Housing of a hand-operated DN100 gate valve for water mains. A rubber-faced wedge drops into it to shut the flow. Heights are from the bore's axis; x runs along the pipe.

- Pipe flanges: EN 1092-1 PN16 DN100, faces 190 mm apart.
- Wedge: 102 mm stroke. Its faces slope 8° each, are bowed to a 500 mm radius and stand at x = ±13.8 at axis height; its lower edge has a radius of 50.8. It is 110 mm wide without its guides and at most 43 mm thick. Squeeze the rubber about 1 mm.
- Wedge guides: 12.6 mm wide, reaching 63 mm to each side; together they pass on 12.6 kN.
- Bonnet: flat joint at 127 mm; six M10 screws at (±28, ±63) and (±38, 0), reaching 17 mm down, 4.3 kN each.
- Gasket: 3 mm wide, 2.7 high, on an octagon with corners (±30.5, ±46.5) and (±14.5, ±70); 15 mm loops round the screws.
- Nameplate: 19 mm wide, 37 high, glued to a flat pad at y = -75.5, its middle at 59 mm.
- Drinking or heating water, 115 °C, 16 bar, tested at 24; pipe bending 2,200 N·m.
- 4,000 a year.

Pipe bending asks for a tough metal, and the shape is hollow, so I sand cast it in ductile iron round one core and coat it with 0.25 mm of epoxy against rust. Faces, joint and holes are machined.

The barrel's wall is 5 mm: 2.4 × 50 / 5 = 24 MPa at the test. Bending needs more, so at the bore's height the chest is 10 mm thick behind the guide channels. Below its shoulder it narrows to a rib round them, which saves iron.

The seats stand at ±13 mm bare and the bore's radius is 50, so coat and wedge together give about 1 mm of squeeze. The bore's floor stays plain and holds no grit. The channels are 14 mm wide as cast, which leaves the guides 0.45 mm a side after coating.

Lugs 17 mm deep give the screws 15 mm of thread below the 2 mm gasket recess. A rib joins the lugs so that the pattern draws, with 1° of draft.

The model, in build123d:

```python
"""Body."""

import math
from functools import cache
from build123d import *

bore_d, barrel_d, face_to_face = 100, 110, 190  # EN 558 series 14
flange_d, flange_t, raised_d, raised_t = 220, 16, 158, 3  # mates with EN 1092-1 PN16 DN100; as thick as EN 1092-2 asks of ductile iron
pipe_bolts, pipe_bolt_circle, pipe_bolt_d = 8, 180, 18
flange_edge, flange_root, raised_root = 2.5, 8, 1.5
face_rings, ring_depth = (116, 128, 140), 0.7  # grooves that grip the pipe's gasket
joint_z, deck_t, deck_bow, lug_d, lug_h, seam = 127, 9, 1500, 17, 17, 0.5
chest_l, chest_bow, chest_blend = 74, 1000, 4  # its ends are 10 thick, against the pipe's bending
chest_rows = [  # height, half width, half length, corner radius; under its shoulder it narrows to a rib round the guide channel
    (-49, 12, 18, 4.5), (-43, 12.5, 35, 4.5), (-36, 13.5, 47, 4.5), (-28, 14.5, 60, 4.5), (-20, 15.5, 69, 4.5), (-12, 17, 73, 4.5),
    (-4, 19.5, chest_l, 5), (4, 23.5, chest_l, 5.5), (12, 26, chest_l, 6.5), (22, 27.5, chest_l, 8), (34, 29, chest_l, 9.5), (47, 30, chest_l, 11),
    (60, 30, chest_l, 12.5), (72, 30, chest_l, 15), (84, 30, 73.5, 19), (95, 30, 72, 24), (105, 30, 71, 26.5)]  # rounder at the top to clear the taps
pad_w, pad_h, pad_t, pad_z = 26, 46, 1.5, 59
seat_half, seat_angle, seat_bow, seat_edge, floor_angle = 13, 8, 500, 1, 55  # the wedge's seat
pocket_half, pocket_l, pocket_r = 23.5, 56.3, 12  # its pocket
channel_half, channel_l, channel_r = 7, 64, 2  # its guide channels
corner_x, corner_y, middle_x, ear_d = 28, 63, 38, 25
screw_d = 10
groove_corners, groove_bend = ((30.5, 46.5), (14.5, 70)), 10  # a quarter of the gasket's centre line
groove_w, groove_depth, loop_d = 5, 2, 17  # its recess
draft = 1
shoe_y = 53
flange_x = face_to_face / 2 - raised_t
screw_places = [(s * x, y) for s in (1, -1) for x, y in ((corner_x, -corner_y), (middle_x, 0), (corner_x, corner_y))]
deck_l = corner_y + ear_d / 2


def tan(degrees):
    return math.tan(math.radians(degrees))


def level(part, z):
    """The edges that lie at height z."""
    return part.edges().filter_by(lambda e: abs(e.bounding_box().min.Z - z) + abs(e.bounding_box().max.Z - z) < 0.01)


def oval(z, half_w, half_l, corner, bow=chest_bow):
    """A level section with bowed sides and round corners."""
    end = half_w - bow + math.sqrt(bow**2 - half_l**2)
    with BuildSketch(Plane.XY.offset(z)) as section:
        with BuildLine():
            for s in (1, -1):
                ThreePointArc((s * end, -s * half_l), (s * half_w, 0), (s * end, s * half_l))
                Line((s * end, s * half_l), (-s * end, s * half_l))
        make_face()
        fillet(section.vertices(), corner)
    return section.sketch


def deck_outline():
    """The plan of the joint between body and bonnet, with an ear at each middle screw."""
    with BuildSketch() as plan:
        add(oval(0, corner_x + ear_d / 2 + 1.2, deck_l, ear_d / 2, deck_bow))
        with Locations((middle_x, 0), (-middle_x, 0)):
            Circle(ear_d / 2 + 0.3)
        fillet(plan.vertices().filter_by(lambda v: 5 < abs(v.Y) < ear_d), 6)
    return plan.sketch


def gasket_line(grow):
    """What the gasket's centre line encloses, grown by so much."""
    with BuildSketch() as plan:
        half = [*groove_corners, *[(-x, y) for x, y in groove_corners[::-1]]]
        Polygon(*half, *[(-x, -y) for x, y in half], align=None)
        fillet(plan.vertices(), groove_bend)
        offset(amount=grow)
    return plan.sketch


def groove_outline(inset=0):
    """The gasket's recess: a ring with a loop at each screw."""
    with BuildSketch() as plan:
        add(gasket_line(groove_w / 2 - inset))
        with Locations(screw_places):
            Circle(loop_d / 2 - inset)
        add(gasket_line(inset - groove_w / 2), mode=Mode.SUBTRACT)
    return plan.sketch


def floor_z(r, y):
    """The height at y of the slope that leaves a floor of radius r."""
    return (y * math.cos(math.radians(floor_angle)) - r) / math.sin(math.radians(floor_angle))


def floor_outline(r, half_l, top, arched=False):
    """Seen along the pipe: the bore's floor, running out at a tangent to upright sides."""
    y = r * math.cos(math.radians(floor_angle))
    z, knee = floor_z(r, y), floor_z(r, half_l)
    with BuildSketch(Plane.YZ) as outline:
        with BuildLine():
            ThreePointArc((-y, z), (0, -r), (y, z))
            Polyline((y, z), (half_l, knee), (half_l, top))
            if arched:
                ThreePointArc((half_l, top), (0, top + half_l), (-half_l, top))
            else:
                Line((half_l, top), (-half_l, top))
            Polyline((-half_l, top), (-half_l, knee), (-y, z))
        make_face()
    return outline.sketch


@cache
def waterway(past):
    """Bore, wedge pocket and guide channels; they run on by past beyond the faces."""
    top, low, seat_top = joint_z + past, -bore_d / 2 - 3, (pocket_half - seat_half) / tan(seat_angle)
    with BuildPart() as room:
        rows = (low, seat_half + low * tan(seat_angle), 1), (0, seat_half, 1), (seat_top, pocket_half, pocket_r), (top, pocket_half, pocket_r)
        loft([oval(z, half_w, pocket_l, corner, seat_bow) for z, half_w, corner in rows], ruled=True)
        bore = Cylinder(bore_d / 2, face_to_face + 2 * past, rotation=(0, 90, 0))
        fillet(room.edges(Select.NEW), seat_edge)
        with BuildSketch(Plane.XY.offset(low)) as channels:
            with Locations((0, (shoe_y + channel_l) / 2)):
                Trapezoid(2 * channel_half, channel_l - shoe_y, 90 - draft)
            fillet(channels.vertices().group_by(Axis.Y)[-1], channel_r)
            mirror(about=Plane.XZ)
        extrude(amount=top - low, dir=(0, 0, 1))
        extrude(floor_outline(bore_d / 2 - 0.1, channel_l + 1, top), pocket_half + 1, both=True, mode=Mode.INTERSECT)
        add(bore)
    return room.part


def drafted(x, z, half_w, half_h, half_l):
    """A block about (x, 0, z) that has these half sizes at its ends, and draft along Y."""
    with BuildPart() as block:
        with BuildSketch(Plane.XZ):
            with Locations((x, z)):
                Rectangle(2 * (half_w + half_l * tan(draft)), 2 * (half_h + half_l * tan(draft)))
        extrude(amount=half_l + 1, both=True, taper=draft)
    return block.part


def deck(plan, thickness, edge):
    """A slab under the joint face."""
    with BuildPart() as slab:
        extrude(plan.moved(Pos(0, 0, joint_z)), 2 * thickness, dir=(0, 0, -1))
        add(drafted(0, joint_z, deck_l, thickness, deck_l), mode=Mode.INTERSECT)
        fillet(slab.edges().filter_by(lambda e: e.bounding_box().max.Z < joint_z - 1 and abs(e.center().Y) > 0.1), edge)
    return slab.part


@cache
def body_blank():
    """The body's outside, solid."""
    with BuildSketch() as lugs:  # a rib joins the lugs under the screws, so that the pattern draws
        with Locations((corner_x, 0)):
            add(oval(0, lug_d / 2 + 1.3, corner_y + lug_d / 2, lug_d / 2 - 0.5, deck_bow))
        with Locations((middle_x, 0)):
            Circle(lug_d / 2)
        fillet(lugs.vertices().filter_by(lambda v: 5 < abs(v.Y) < lug_d), 4)
        mirror(about=Plane.YZ)
    with BuildPart() as top:
        add([deck(deck_outline(), deck_t, 2), deck(lugs.sketch, lug_h, 3)])
        extrude(oval(*chest_rows[-1]), joint_z - chest_rows[-1][0], dir=(0, 0, 1))
        fillet(top.edges(Select.NEW).filter_by(lambda e: e.center().Z < joint_z - 1), 2.2)
    with BuildPart() as pad:
        with BuildSketch(Plane.XZ.offset(chest_l - 2)):
            with Locations((0, pad_z)):
                RectangleRounded(pad_w + 2, pad_h + 2, 4)
        extrude(amount=pad_t + 2, taper=20)
        fillet(pad.faces().sort_by(Axis.Y)[0].edges(), 1)
    with BuildPart() as flange:
        with BuildSketch() as section:
            Polygon((0, 0), (flange_x + raised_t, 0), (flange_x + raised_t, raised_d / 2), (flange_x, raised_d / 2),
                    (flange_x, flange_d / 2), (0, flange_d / 2), align=None)
            fillet(section.vertices().group_by(Axis.X)[1].sort_by(Axis.Y)[-1], flange_edge)
            fillet(section.vertices().group_by(Axis.Y)[1].sort_by(Axis.X)[0], raised_root)
        revolve(axis=Axis.X)
        add(drafted(flange_x, 0, flange_t - flange_d / 4 * tan(draft), flange_d, flange_d / 2), mode=Mode.INTERSECT)
        fillet(flange.edges().filter_by(lambda e: e.bounding_box().max.X < flange_x - 10 and e.geom_type != GeomType.LINE), flange_edge)
    with BuildPart() as body:
        Cylinder(barrel_d / 2, 2 * flange_x, rotation=(0, 90, 0))
        add([flange.part, flange.part.mirror(Plane.YZ)])
        fillet(body.edges(Select.NEW), flange_root)
        loft([oval(*row) for row in chest_rows])
        fillet(body.edges(Select.NEW), chest_blend)
        add(pad.part)
        fillet(body.edges(Select.NEW), 1)
        add(top.part)
    return body.part


with BuildPart() as body:
    add(body_blank())
    chamfer(level(body, joint_z), seam)
    add(waterway(1), mode=Mode.SUBTRACT)
    with BuildSketch(Plane.XY.offset(joint_z)):
        add(groove_outline())
    extrude(amount=-groove_depth, mode=Mode.SUBTRACT)
    with Locations([(x, y, joint_z) for x, y in screw_places]):
        Hole(screw_d / 2, lug_h + 4)
    with BuildSketch(Plane.YZ.offset(face_to_face / 2)):
        with PolarLocations(pipe_bolt_circle / 2, pipe_bolts, 180 / pipe_bolts):
            Circle(pipe_bolt_d / 2)
    holes = extrude(amount=-flange_t - 2 * raised_t, mode=Mode.SUBTRACT)
    with BuildSketch():
        with Locations([(face_to_face / 2, d / 2) for d in face_rings]):
            RegularPolygon(ring_depth, 4)
    rings = revolve(axis=Axis.X, mode=Mode.SUBTRACT)
    mirror([holes, rings], Plane.YZ, mode=Mode.SUBTRACT)

result = body.part
```
